Panels slide past the legs of a CNC gantry, and the sharp lower corners of the legs would scratch them, so each corner gets a guard. Measure from the corner at table height, with the leg filling +x and +y and z up. The underside has a pocket 4 mm deep, cut off by a diagonal from 22 mm along one edge to 22 mm along the other, with an M4 thread going up at x 5.5, y 5.5. Panels pass the face at x = 0, where up to 5 mm is free outside the leg. The leg itself must go on standing on the table. It takes knocks only; 240 of this hand are needed a year.

This is a small angled shape that carries no load, in a number too low for a mould, so I print it in PA12 powder. Nylon scratches a panel far less than a sawn aluminium corner does.

A pad 3.7 mm thick lies in the pocket but starts 0.3 mm above the table, so the leg's metal takes the weight. Its inner edge follows the pocket's diagonal with about 0.4 mm of play. A countersunk hole for the M4 screw keeps the head off the table.

From the pad a wall 2.2 mm thick rises to 18 mm along the side that the panels pass. It stands 0.3 mm off the leg, so that print tolerance doesn't hold the pad off its seat, and reaches 2.5 mm out. Its two outer corners are rounded to 1.5 mm, so that a panel's edge slides off.

CAD program (FreeCAD, mm):

```python
"""Left guard. Its origin is the leg's corner; the leg lies toward +x and +y."""

import FreeCAD as App
import Part
from FreeCAD import Vector

CLEAR = {3: 3.4, 4: 4.5, 5: 5.5, 6: 6.6, 8: 9}
BEAM_PITCH = 38.1
BEAM_D, BEAM_H = 2 * BEAM_PITCH, 4 * BEAM_PITCH
LEG_W, LEG_D = BEAM_D, BEAM_H
GUARD_W, GUARD_H, GUARD_WALL, GUARD_PROUD = 15, 18, 2.5, 0.5
GUARD_SEAT, GUARD_PLAY = 4, 0.3  # the leg's metal stands on the table, the guards just clear of it
GUARD_CUT = 22
GUARD_SCREW = 5.5

cut = GUARD_CUT - 2 * GUARD_PLAY
points = [(-GUARD_WALL, -GUARD_PROUD), (GUARD_W, -GUARD_PROUD), (GUARD_W, cut - GUARD_W), (cut - GUARD_W, GUARD_W), (-GUARD_WALL, GUARD_W)]
pad = Part.Face(Part.makePolygon([Vector(x, y, GUARD_PLAY) for x, y in points + points[:1]]))
guard = pad.extrude(Vector(0, 0, GUARD_H - GUARD_PLAY))
corners = [e for e in guard.Edges if abs(e.CenterOfMass.x + GUARD_WALL) < 0.01 and e.BoundBox.ZLength > 1]
guard = guard.makeFillet(1.5, corners)

leg = Part.makeBox(LEG_W, LEG_D, GUARD_H, Vector(-GUARD_PLAY, -LEG_D / 2, GUARD_SEAT))
guard = guard.cut(leg)

screw = Vector(GUARD_SCREW, GUARD_SCREW, GUARD_PLAY)
hole = Part.makeCylinder(CLEAR[4] / 2, 2 * GUARD_H, screw - Vector(0, 0, GUARD_H))
sink = Part.makeCone(4.5, 0, 4.5, screw)
guard = guard.cut(hole).cut(sink)

result = guard.removeSplitter()
Part.show(result)
```
